The visible leg of a tin walking robot is a printed shell, closed on its inner side by a flat steel plate.

Datum: floor under the ankle; x outward from the leg's middle, z up.
- Plate: x = −5.65 to −5.15, 43 mm deep, with edge slots for 5.5 mm tabs at z = 25 and 71, front and back.
- Ankle pin: 2 mm, at z = 11. Hip rod: 3 mm, at z = 92. Both run along x, and the shell must give each a second bearing. The hip rod ends its round part at x = 5.95.
- A link 6 mm wide runs inside, 14 mm ahead of the pins, out to x = −2.85.
- The foot's opening, at z = 14, is 12.3 × 44.8 mm; its outer corners are cut by 4 mm across and 9.5 mm along.
- The leg swings 6° and may carry the whole robot, 3.4 N.
- One piece for both legs, turned half round; 40,000 a year. Print can't be heated.

The leg has one section over its height, so it is folded, not drawn: a channel of 0.25 mm tinplate from a progressive die, open toward the plate. That also keeps the artwork undistorted.

The outside is 43 mm deep and reaches x = 5.65. Its outer corners are bevelled to follow the foot's opening, with 0.5 mm free at the side and 0.9 mm at front and back. The extra folds stiffen the thin sheet, and the link has room inside.

The outer face runs on as an eye round the ankle pin and as a 7 mm wide tongue to the hip rod. With the plate's holes, these bearings lie almost the leg's full width apart, so it can't lean sideways.

Four tabs pass the plate's slots and are folded flat behind it, with a lap of 4.5 mm. Front and back are alike, so a half turn makes a left leg a right one.

CAD program (CadQuery, mm):

```python
"""Leg shell."""

import cadquery as cq

TAB_R = 0.15
SNUG = 0.02  # between a folded tab and its sheet
LEG_W = 11.3
LEG_D = 43
LEG_BEVEL = (4, 9.5)
LEG_FOLD_R = 1
LEG_T, LEG_PLATE_T = 0.25, 0.5
LEG_TAB_W, LEG_TAB_LAP, LEG_TAB_Z = 5.5, 4.5, (25, 71)
HIP_Z, ANKLE_Z = 92, 11
LEG_TOP = 84.5
LEG_EYE_R = 3.5
TONGUE_W = 11
WIRE_HOLE = 2.1
HIP_HOLE = 3.1


def leg_section(inner):
    x, y = LEG_W / 2, LEG_D / 2
    half = [(inner, -y), (x - LEG_BEVEL[0], -y), (x, LEG_BEVEL[1] - y)]
    return half + [(a, -b) for a, b in half[::-1]]


def leg_outline(top, width):
    """A leg from the side, with an eye for the ankle and a tongue that rises past the hip."""
    tongue = (
        cq.Workplane("YZ")
        .center(0, (ANKLE_Z + top) / 2)
        .slot2D(top - ANKLE_Z + width, width, 90)
        .extrude(LEG_W, both=True)
    )
    side = (
        cq.Workplane("YZ")
        .center(0, (ANKLE_Z + LEG_TOP) / 2)
        .rect(LEG_D, LEG_TOP - ANKLE_Z)
        .extrude(LEG_W, both=True)
        .union(tongue)
        .edges("|X")
        .filter(
            lambda e: abs(e.Center().y) < TONGUE_W
            and min(abs(e.Center().z - LEG_TOP), abs(e.Center().z - ANKLE_Z)) < 1e-3
        )
        .fillet(1.5)
    )
    for z, d in ((HIP_Z, HIP_HOLE), (ANKLE_Z, WIRE_HOLE)):
        side = side.cut(cq.Workplane("YZ").center(0, z).circle(d / 2).extrude(LEG_W, both=True))
    return side


def lap_tab(width, t, other_t, lap):
    """A tab that passes another sheet and is folded flat behind it."""
    x, y = -LEG_W / 2 + LEG_PLATE_T, LEG_D / 2
    bend_x = x - (other_t + SNUG - TAB_R)
    bend_y = y - t - TAB_R
    back = bend_x - TAB_R - t
    tip = 0.45 * min(width, 2 * lap)
    return (
        cq.Workplane("XY")
        .moveTo(x, y)
        .lineTo(bend_x, y)
        .tangentArcPoint((back, bend_y), relative=False)
        .lineTo(back, bend_y - lap)
        .lineTo(back + t, bend_y - lap)
        .lineTo(back + t, bend_y)
        .tangentArcPoint((bend_x, y - t), relative=False)
        .lineTo(x, y - t)
        .close()
        .extrude(width / 2, both=True)
        .edges("|X and <Y")
        .fillet(tip)
    )


def make_leg_shell():
    part = (
        cq.Workplane("XY")
        .polyline(leg_section(-LEG_W / 2 + LEG_PLATE_T))
        .close()
        .extrude(HIP_Z + 2 * LEG_EYE_R)
        .edges("|Z and (not <X)")
        .fillet(LEG_FOLD_R + LEG_T)
        .faces("<X or <Z or >Z")
        .shell(-LEG_T)
        .intersect(leg_outline(HIP_Z, 2 * LEG_EYE_R))
    )
    tab = lap_tab(LEG_TAB_W, LEG_T, LEG_PLATE_T, LEG_TAB_LAP)
    for z in LEG_TAB_Z:
        for side_tab in (tab, tab.mirror("XZ")):
            part = part.union(side_tab.translate((0, 0, z)))
    return part


result = make_leg_shell()
```
